600 a year, two per aircraft: a cover for a radio bay in the belly of a small foam aircraft. It also carries the radio and has to get rid of its heat, since foam insulates on every other side.

The bay is 33 x 33 mm and 5 mm deep, and its centre is the datum. The radio module is a flat metal can, 30 x 20 x 4 mm, giving off up to 0.8 W. Two threaded M2 inserts, in plugs 7 mm across and flush with the belly, stand 21.5 mm to either side of the centre.

In flight the air passes at 40 km/h or more. It rains, and the aircraft slides on grass when it lands. The radio must be reachable with a screwdriver. Keep the cover thin, as it stands in the airflow.

Heat comes first, so the cover is metal and the radio is taped to its inner face with heat-conducting tape. At 40 km/h I take 40 W/m²K for the outer face. Over 0.0014 m², 0.8 W warms it by 0.8 / (40 x 0.0014) = 14 K.

Aluminium 5052 sheet of 0.5 mm spreads the heat, resists wet grass and weighs about 2 g. The plate is 37 mm square, so it rests on 2 mm of foam all round the 33 mm bay. Its corners are rounded to 4 mm so that they don't catch.

Two ears, 7 mm wide like the plugs beneath them, carry 2.5 mm holes at 21.5 mm from the centre. That is 0.5 mm over the M2 screws, which takes up the error in gluing plugs into foam. The part is flat, so it is laser-cut, then deburred and painted outside.

CAD program (FreeCAD, mm):

```python
"""Radio hatch."""

import FreeCAD as App
import Part
from FreeCAD import Vector

HATCH = (37, 37, 0.5)
HATCH_EAR = 21.5
HARD_D = 7
BOARD_HOLE = 2.5
CORNER_R = 4


def hatch_outline():
    plate = Part.makeBox(*HATCH, Vector(-HATCH[0] / 2, -HATCH[1] / 2, -HATCH[2]))
    corners = [e for e in plate.Edges if abs(e.Length - HATCH[2]) < 1e-6]
    plate = plate.makeFillet(CORNER_R, corners)

    r = HARD_D / 2
    slot = Part.Wire([
        Part.LineSegment(Vector(-HATCH_EAR, -r, 0), Vector(HATCH_EAR, -r, 0)).toShape(),
        Part.Arc(
            Vector(HATCH_EAR, -r, 0), Vector(HATCH_EAR + r, 0, 0), Vector(HATCH_EAR, r, 0)
        ).toShape(),
        Part.LineSegment(Vector(HATCH_EAR, r, 0), Vector(-HATCH_EAR, r, 0)).toShape(),
        Part.Arc(
            Vector(-HATCH_EAR, r, 0), Vector(-HATCH_EAR - r, 0, 0), Vector(-HATCH_EAR, -r, 0)
        ).toShape(),
    ])
    ears = Part.Face(slot).extrude(Vector(0, 0, -HATCH[2]))
    return plate.fuse(ears).removeSplitter()


hatch = hatch_outline()
for x in (-HATCH_EAR, HATCH_EAR):
    hatch = hatch.cut(Part.makeCylinder(BOARD_HOLE / 2, HATCH[2] + 2, Vector(x, 0, -HATCH[2] - 1)))

result = hatch
Part.show(result)
```
